- Two of these place a removable loading jig on a heating plate. The operator drops the jig on by hand, with gloves, and can't see the holes well.
- Datum: the plate's top face.
- Plate: aluminium, 20 mm thick, with 8 mm through holes; it runs between 20 and 180 °C.
- Jig: aluminium sheet, 3 mm thick, lying on the plate. It has a 6.1 mm hole over one locator and a slot 6.1 mm wide over the other.
- Tools come down close beside the locators; their nearest parts stop 14 mm above the plate.
- Load: a 2 kg jig set down or pushed sideways.
- Annual need: 40.

A jig dropped on by gloved hands needs a long lead-in more than a tight fit. The pin stands 7 mm above the plate, half the height at which the nearest tool parts stop. Its upper 3.5 mm taper from 6 to 3 mm, so it catches a hole that is (6.1 − 3) / 2 = 1.55 mm aside. The lower 3.5 mm are full diameter, slightly more than the jig's thickness, so the jig is held over its whole edge with 0.1 mm of play.

Stainless 303 turns easily and doesn't rust at 180 °C. The shank is 8 mm long and knurled to 8.04 mm. Aluminium grows more than steel, so the hot hole opens by 8 × 6.3e-6 × 160 = 0.008 mm; about 0.03 mm of the press fit remains. A 0.3 mm chamfer starts the shank in its hole.

The model, in build123d:

```python
"""Jig locator. z = 0 is the shank's lower end, 8 mm below the plate's top face."""

from build123d import *

PRESS = 0.02
EDGE, PIN_EDGE = 0.5, 0.3  # lead-in on turned ends and on seats, and on knurled shanks
LOCATOR_SEAT = 8
LOCATOR_TIP = (3, 3.5)
LOCATOR = [(LOCATOR_SEAT + 2 * PRESS, 8), (6, 7)]


def outline(points, radius=0):
    if sum(a[0] * b[1] - a[1] * b[0] for a, b in zip(points, [*points[1:], points[0]])) < 0:
        points = points[::-1]
    with BuildSketch() as sketch:
        Polygon(*points, align=None)
        if radius:
            fillet(sketch.vertices(), radius)
    return sketch.sketch


def turned_profile(steps, edge=EDGE, tip=None):
    """(radius, z) along a turned piece of (diameter, length) steps, chamfered at both ends. tip: the diameter and length of a cone at its top."""
    points, z = [], 0
    for d, length in steps:
        points += [(d / 2, z), (d / 2, z + length)]
        z += length
    first, last = points[0][0], points[-1][0]
    point, cone = tip or (2 * (last - edge), edge)
    return [(first - edge, 0), (first, edge), *points[1:-1], (last, z - cone), (point / 2, z)] if edge else points


def turned(steps, bore=0, z=0, edge=EDGE, tip=None):
    points = [(r, h + z) for r, h in turned_profile(steps, edge, tip)]
    revolve(Plane.XZ * outline([(bore / 2, z), *points, (bore / 2, points[-1][1])]), Axis.Z)


steps = LOCATOR
tip = LOCATOR_TIP

with BuildPart() as part:
    turned(steps, edge=PIN_EDGE, tip=tip)

result = part.part
```
